Background: a power supply module is held in its bay by one small block on a spring strip. The block rides in over the bay's edge, then drops into a slot and stops the module from coming out.

Heights are from the strip's outer face, lengths back from the blocking face.
- Strip: 0.8 mm thick, with two 3.1 mm holes 6 mm apart across it, 4 mm back.
- Case wall: outer face at height 2.5, with a window 13.5 mm wide, from 1 mm ahead to 16.5 mm back.
- Bay wall: inner face at height 2.5 to 3.5, depending on play. Hold by at least 1.5 mm.
- On release, the strip sinks 4.0 mm at the blocking face, and the block must then lie below the case's outer face.
- Pull while locked: 200 N, the handle's full load.
- Pushing the module in must press the block down by itself.
- 60,000 a year.

The height follows from two limits. Holding by 1.5 mm at the worst play needs 5.0 mm; sinking 4.0 mm to below the case allows less than 6.5 mm. At 5.5 mm the block holds by 2 mm at worst and clears by 1 mm on release.

It is a solid wedge, 16 mm long and 12 mm wide, die cast in zinc. Casting gives the ramp and the pegs in one shot. The ramp rises at about 17°, so the bay's edge presses it down easily. The blocking face has only the 0.6° of draft the die needs, far too little for a pull to cam it out.

Two 3 mm pegs pass through the strip and are staked to 4.5 mm heads; two of them stop the block from turning. The pull shears them at 200 / 14.1 = 14 MPa. They sit near the blocking face, so 12 mm of base behind them resists tipping.

The part in CadQuery (millimetres):

```python
"""Catch. The outer face of the strip (the leaf) is y = 0, and heights run toward -Y; the blocking face is z = 0, and lengths run back toward +Z."""

import cadquery as cq

W = 136
T = 1
IN = W / 2 - T  # inside of the cover's sides
DRAFT = 0.6
LEAF_T = 0.8
JOG = 1.5
LEAF_X = IN - LEAF_T / 2 - JOG
CATCH_L = 16
CATCH_W = 12
CATCH_OUT = 3
CATCH_H = W / 2 + CATCH_OUT - LEAF_X - LEAF_T / 2
PEG_Y, PEG_PITCH, PEG_D, PEG_HEAD, PEG_HEAD_H = 4, 6, 3, 4.5, 1.2


def front(y, z=0):
    """The x, z plane at y, with its origin at z, facing -Y: outward from the strip."""
    return cq.Workplane("XZ", origin=(0, y, z))


staked = True

catch = (
    front(0, CATCH_L / 2)
    .placeSketch(cq.Sketch().rect(CATCH_W, CATCH_L).vertices().fillet(0.6))
    .extrude(CATCH_H, taper=DRAFT)
)
catch = catch.cut(
    cq.Workplane("YZ")
    .polyline([(-CATCH_H, 1.5), (-1, CATCH_L), (-CATCH_H, CATCH_L)])
    .close()
    .extrude(CATCH_W, both=True)
)

# pegs, staked over the leaf
pegs = [(s * PEG_PITCH / 2, 0) for s in (-1, 1)]
if staked:
    catch = catch.union(front(0, PEG_Y).pushPoints(pegs).circle(PEG_D / 2).extrude(-LEAF_T))
    catch = catch.union(front(LEAF_T, PEG_Y).pushPoints(pegs).circle(PEG_HEAD / 2).extrude(-PEG_HEAD_H))
else:
    for x, _ in pegs:
        catch = catch.union(
            cq.Workplane(
                obj=cq.Solid.makeCone(
                    PEG_D / 2 + 0.02,
                    PEG_D / 2 - 0.02,
                    LEAF_T + PEG_HEAD_H * (PEG_HEAD / PEG_D) ** 2,
                    pnt=cq.Vector(x, 0, PEG_Y),
                    dir=cq.Vector(0, 1, 0),
                )
            )
        )

result = catch
```
